The crank sits on a 72 rpm motor's shaft and carries the pin that drives a cryocooler's displacer. It runs in dry helium. Measure from the shaft's shoulder towards the shaft's end.

- Shaft: 14 mm in diameter, 19.5 mm long, up to 9 N m. Its 5 × 5 × 16 mm key is centred at 10 mm, with its top 9 mm from the axis.
- Crank pin: a separate hardened part on a radius of 12.5 mm. Its shank is 7.03 mm in diameter and 14 mm long, with a 0.8 mm root radius, and its collar rests on the crank at 20 mm.
- The pin carries 370 N from a roller at 27 mm. Its tip also turns the gas valve against 2.4 N m, which adds 190 N at about 39 mm.

A moving yoke passes at 21 mm, and fixed guides come within 28 mm of the axis. The crank must not creep along the shaft. Build rate: 400 a year.

A plain disc does this job, because the roller's ball bearing takes the rolling wear and the hardened pin the sliding wear at its tip. The crank can then stay soft, and 303 stainless cuts easily and will not rust. It is turned, and the keyway is broached.

The disc is 40 mm in diameter and 20 mm long. That leaves 4 mm of metal outside the pin's hole, 1 mm to the yoke and 8 mm to the guides. The 7 mm hole grips the shank over nearly 13 mm, against the tilt from the overhung roller and valve. At the crank's face that is at most 370 × 7 + 190 × 19 = 6,200 N mm, and it presses on the hole's mouth with about 60 MPa, which 303 bears. Its mouth is coned 0.8 mm to clear the pin's root radius, so the collar seats flat.

The keyway lies opposite the pin. On the same side its top, at 9.3 mm, would break into the pin's hole, which starts at 9 mm. At 9 N m the key presses with 9,000 / 7 = 1,290 N on about 22 mm², or 58 MPa. An M5 set screw over the key holds the crank against the shoulder.

The model, in FreeCAD:

```python
"""Crank. z = 0 is the face under the pin's collar, 20 mm from the shaft's shoulder; z runs towards the shoulder."""

import FreeCAD as App
import Part
from FreeCAD import Vector

SHAFT_D = 14
THROW = 12.5
PIN_SHANK_D = 7
PIN_ROOT = 0.8
CRANK_D = 40
CRANK_L = 20
KEY_W = 5
KEYWAY_W = KEY_W + 0.03
KEYWAY_TOP = 9.3
SET_D = 5

crank = Part.makeCylinder(CRANK_D / 2, CRANK_L)
rims = [e for e in crank.Edges if isinstance(e.Curve, Part.Circle)]
crank = crank.makeChamfer(0.5, rims)

shaft_hole = Part.makeCylinder(SHAFT_D / 2, CRANK_L)
# keyway to DIN 6885
keyway = Part.makeBox(KEYWAY_TOP, KEYWAY_W, CRANK_L, Vector(0, -KEYWAY_W / 2, 0))

pin_at = Vector(-THROW, 0, 0)
pin_hole = Part.makeCylinder(PIN_SHANK_D / 2, CRANK_L, pin_at)
pin_root = Part.makeCone(PIN_SHANK_D / 2 + PIN_ROOT, PIN_SHANK_D / 2, PIN_ROOT, pin_at)

# M5 set screw over the key
set_hole = Part.makeCylinder(SET_D / 2, CRANK_D / 2 + 1,
                             Vector(0, 0, CRANK_L / 2), Vector(1, 0, 0))

for tool in (shaft_hole, keyway, pin_hole, pin_root, set_hole):
    crank = crank.cut(tool)

result = crank.removeSplitter()
Part.show(result)
```
